The removable outer wing of a drone needs an upright web that joins its skins, its flanges and its plug-in joiner tube. Datum: the panel's root, X outboard, Z up from the chord line.
- Available from X 4 to X 1841.
- Glue faces under the skins: Z 54 and Z -32 at the root, Z 23 and Z -13 at the tip.
- The joiner lies flat against the web and reaches to X 300. Four M6 bolts join them, at X 40 and X 270, Z -2 and Z 24.
- Angle flanges with 15 mm legs lie along the top and bottom edges, from X 5 to X 1525. The top one sits about 1 mm below its edge.
- At 3.8 g the panel's lift is 1.5 kN, with a moment of 1.2 kN m at the root.
- Keep it light. 120 a year.

The flanges carry the bending over most of the span, so the web mainly carries shear. That is greatest between the joiner's bolts, just short of X 270: the inner bolts' 3.5 kN and 0.3 kN of lift, over 79 x 1.5 mm, only 32 MPa. The bolts decide the sheet. The joiner takes the moment as a pair of forces 230 mm apart: about 5 kN at the outer bolts and 3.5 kN at the inner ones. That is up to 2.5 kN a bolt, or about 275 MPa of bearing pressure on 1.5 mm. That is about the yield stress of 6061-T6, so I choose 7075-T6, and leave the glue as reserve.

The web is one flat laser-cut piece, 1,837 mm long, which tapers with the wing.

Sixteen round holes lighten it, at 50 mm pitch from 600 mm beyond its root end, well past the joiner. Each is 34 mm smaller than the web's height there, so they shrink from about 36 to 15 mm. That leaves 17 mm at each edge: the flange's 15 mm leg and 2 mm to spare, or about 1 mm at the top, where the flange sits lower.

The model, in FreeCAD:

```python
"""Outer spar. The solid's origin is the web's root end, at X 4 of the panel; its X runs outboard and its Y is the panel's Z."""

import math
import FreeCAD as App
import Part
from FreeCAD import Vector

SKIN = 1.0
SKIN_BOND = 0.14
EDGE = 1.6  # half the thickness of a trailing edge
RIB = 4
CLEAR = {3: 3.4, 4: 4.5, 5: 5.5, 6: 6.6, 8: 9}
BREAK_X = 1130
TIP_X = 2975
WING_LE, WING_TE, TIP_LE, TIP_TE = 128, -502, 58, -207
MAIN_SPAR = (-50, 11, 40, 60)
JOINER = (*MAIN_SPAR[:2], 34.8, 54.8)
JOINER_LAP = 300
SPAR_WEB = 1.5
SPAR_CAP = (15, 2, 1520)
JOINER_BOLTS = [(BREAK_X + x, MAIN_SPAR[1] + z) for x in (40, JOINER_LAP - 30) for z in (-13, 13)]
THICKNESS, CAMBER = 0.14, 0.02

SPAR_BACK = JOINER[0] + JOINER[2] / 2
START_X, END_X = BREAK_X + RIB, TIP_X - RIB
SPAR_Y = SPAR_BACK + SPAR_WEB / 2


def edges(x):
    """The leading and trailing edge of the outer wing at x."""
    share = (x - BREAK_X) / (TIP_X - BREAK_X)
    return WING_LE + (TIP_LE - WING_LE) * share, WING_TE + (TIP_TE - WING_TE) * share


def section(x, side, inset=0.0, count=120):
    """One side of the NACA four-digit section as points (y, height), from nose to trailing edge, inset below the surface."""
    front, back = edges(x)
    sweep = min(abs(edges(x + 1)[0] - edges(x - 1)[0]) / 2, 1.5)

    def point(angle):
        u = (1 - math.cos(angle)) / 2
        half = 5 * THICKNESS * (0.2969 * math.sin(angle / 2) - 0.126 * u - 0.3516 * u**2 + 0.2843 * u**3 - 0.1036 * u**4)
        mean = CAMBER * (1 - ((u - 0.4) / (0.4 if u < 0.4 else 0.6)) ** 2)
        return front - u * (front - back), (half + side * mean) * (front - back) + EDGE * u

    points = []
    for k in range(count):
        (y, z), (y0, z0), (y1, z1) = (point(k * math.pi / count + step) for step in (0, -0.001, 0.001))
        depth = inset * math.hypot(y1 - y0, z1 - z0, sweep * (z1 - z0)) / ((y1 - y0) ** 2 + (z1 - z0) ** 2)
        points.append((y - depth * (z1 - z0), z + depth * (y1 - y0) if k else 0))
    return points[: count - count // 12] + [(back + inset, EDGE - inset)]


def height(x, y, side, inset=0.0):
    points = section(x, side, inset)
    for (y0, z0), (y1, z1) in zip(points, points[1:]):
        if y1 <= y <= y0 and y1 < y0:
            return z0 + (z1 - z0) * (y - y0) / (y1 - y0)
    return 0


def limit(s, side):
    """The web's upper or lower limit at s, where both of its faces clear the skin."""
    return side * min(height(START_X + s, SPAR_Y - face * SPAR_WEB / 2, side, SKIN + SKIN_BOND) for face in (-1, 1))


def spline(points):
    curve = Part.BSplineCurve()
    curve.interpolate(Points=points, Parameters=[float(k) for k in range(len(points))])
    return curve.toShape()


def disc(x, y, diameter):
    """A cutter for a round hole through the web."""
    return Part.makeCylinder(diameter / 2, SPAR_WEB + 2, Vector(x, y, -SPAR_WEB / 2 - 1))


length = END_X - START_X
stations = [length * (k / 24 - 0.12 * math.sin(k * math.pi / 12)) for k in range(25)]
lower, upper = ([Vector(s, limit(s, side), -SPAR_WEB / 2) for s in stations[::-side]] for side in (-1, 1))
outline = Part.Wire([
    spline(lower),
    Part.makeLine(lower[-1], upper[0]),
    spline(upper),
    Part.makeLine(upper[-1], lower[0]),
])
web = Part.Face(outline).extrude(Vector(0, 0, SPAR_WEB))

holes = [disc(x - START_X, z, CLEAR[6]) for x, z in JOINER_BOLTS]
for s in range(600, 1400, 50):
    top, bottom = limit(s, 1), limit(s, -1)
    holes.append(disc(s, (top + bottom) / 2, round(top - bottom) - 2 * SPAR_CAP[0] - 4))

result = web.cut(holes)
Part.show(result)
```
